- Closes the output end of a sliding cage and passes 30 N, push or pull, between the load and two steel rails.
- It sets the gap between the rails: 6.6 mm, matched to the block at the other end. Steel clamps inside clear each rail by only 3 µm, set at 20 °C and used from 10 to 35 °C.
- The rails are 11 mm wide and run in close guides that nothing else may touch.
- Each rail brings two M2 screws, 2.6 mm behind the output face and 2.8 mm either side of the centreline. They reach 3.06 mm past the rail.
- The load comes on one M2 screw in the middle of the output face.
- At the end stop a fixed piezo clamp comes to 4.6 mm behind that face. No screw may reach it.
- The cage starts and stops 2,000 times a second, so grams count. 100 a year.

Temperature and weight choose the metal. An aluminium block would grow about 1.3 µm more than the steel clamps from 20 to 35 °C. That shifts the clearance at each rail by about 0.65 µm, more than a fifth of the 3 µm. Steel would match but weigh 70 % more. Titanium comes within 0.2 µm and stays light.

The block is milled, and its two rail faces are ground together with the other block's, so that both come out at the same 6.6 mm. It is 10.9 mm wide, 0.05 mm inside the rails on each side, so only the rails meet the guides. A length of 4.4 mm leaves 0.2 mm to the clamp.

The rail screws share two threaded holes right through. From each side they go 3.06 mm deep, so their tips stay 0.48 mm apart. The load's thread is blind, 3 mm deep with the drill at 3.6, which leaves 0.8 mm of metal in front of the clamp.

CAD program (FreeCAD, mm):

```python
"""Front block."""

import FreeCAD as App
import Part
from FreeCAD import Vector

M2 = (2, 0.4)
RAIL_GAP = 6.6
BLOCK_W = 10.9
FRONT_BLOCK_L = 4.4
OUTPUT_TAP_L, OUTPUT_DRILL_L = 3, 3.6  # blind, so that no screw can reach the front clamp's stack
RAIL_SCREW_END, RAIL_SCREW_Y = 2.6, 2.8
SIDES = (-1, 1)
length = FRONT_BLOCK_L
output = True

block = Part.makeBox(length, BLOCK_W, RAIL_GAP, Vector(0, -BLOCK_W / 2, -RAIL_GAP / 2))
for side in SIDES:
    base = Vector(RAIL_SCREW_END, side * RAIL_SCREW_Y, -RAIL_GAP)
    block = block.cut(Part.makeCylinder(M2[0] / 2, 2 * RAIL_GAP, base))
if output:
    along = Vector(1, 0, 0)
    block = block.cut(Part.makeCylinder(M2[0] / 2, OUTPUT_TAP_L, Vector(0, 0, 0), along))
    block = block.cut(Part.makeCylinder((M2[0] - M2[1]) / 2, OUTPUT_DRILL_L, Vector(0, 0, 0), along))

result = block
Part.show(result)
```
